Eight power transistors on a converter board lose 0.7 W each and shed it through their tops to this part. The datum is the centre of the group, on the board's top face; air flows front to rear.

- Transistors: 3.3 mm square, 0.9 mm high, at 4.7 mm to each side and 2.6 and 7.3 mm ahead and behind.
- A soft pad, 1.5 mm thick, 3 W/mK and 18.6 mm wide, lies between; it must be squeezed by 10 to 25 %.
- Two 2.2 mm board holes, 12.4 mm to each side, take M2 screws from below.
- Room: 17 mm left, 15 mm right, 15 mm ahead and behind, 24 mm up.
- Air: 35 °C, about 2 m/s. Transistor tops must stay below 100 °C.
- 50,000 a year.

The pad's squeeze should not depend on screw torque. Two feet therefore stand on the board, and a recess 2.05 mm deep between them leaves the pad 1.15 mm, a squeeze of 23 %.

The sink is sawn from a 6063-T6 extrusion, 28.9 × 20 × 19 mm, and anodised black. Ten 1 mm fins stand at 3.1 mm pitch along the air. Five 1 mm cross-cuts restart the flow at each row. They cost no surface, since each cut exposes as much end face as it removes from the sides.

The fins have 60 × 7 × 15.8 = 6,600 mm². At an assumed 50 W/m²K, 5.6 W gives 17 K. The pad adds about 25 K, so the tops reach about 77 °C.

The M2 threads run through the 3.2 mm feet and open between fins.

CAD program (FreeCAD, mm):

```python
"""Heat sink."""

import FreeCAD as App
import Part
from FreeCAD import Vector

SINK_H = 19
SINK_BASE = 3.2
FINS, FIN_T, FIN_PITCH, ROWS, ROW_PITCH, CUT_W = 10, 1, 3.1, 6, 3.5, 1
SINK_W, SINK_L = (FINS - 1) * FIN_PITCH + FIN_T, ROWS * ROW_PITCH - CUT_W
SINK_TAP = 2
SINK_SCREW_X = (FINS - 2) * FIN_PITCH / 2
PAD_T = 1.5
PAD_SQUEEZE = 0.35
FET_H = 0.9
RECESS_W, RECESS_H = 19, FET_H + PAD_T - PAD_SQUEEZE

base = Part.makeBox(SINK_W, SINK_L, SINK_BASE, Vector(-SINK_W / 2, -SINK_L / 2, 0))
fins = [
    Part.makeBox(FIN_T, SINK_L, SINK_H, Vector(-SINK_W / 2 + i * FIN_PITCH, -SINK_L / 2, 0))
    for i in range(FINS)
]
recess = Part.makeBox(RECESS_W, SINK_L, RECESS_H, Vector(-RECESS_W / 2, -SINK_L / 2, 0))
slots = [
    Part.makeBox(
        SINK_W, CUT_W, SINK_H,
        Vector(-SINK_W / 2, -SINK_L / 2 + i * ROW_PITCH - CUT_W, SINK_BASE),
    )
    for i in range(1, ROWS)
]
holes = [
    Part.makeCylinder(SINK_TAP / 2, SINK_BASE, Vector(x, 0, 0))
    for x in (-SINK_SCREW_X, SINK_SCREW_X)
]

sink = base.multiFuse(fins).removeSplitter()
for tool in [recess] + slots + holes:
    sink = sink.cut(tool)

result = sink.removeSplitter()
Part.show(result)
```
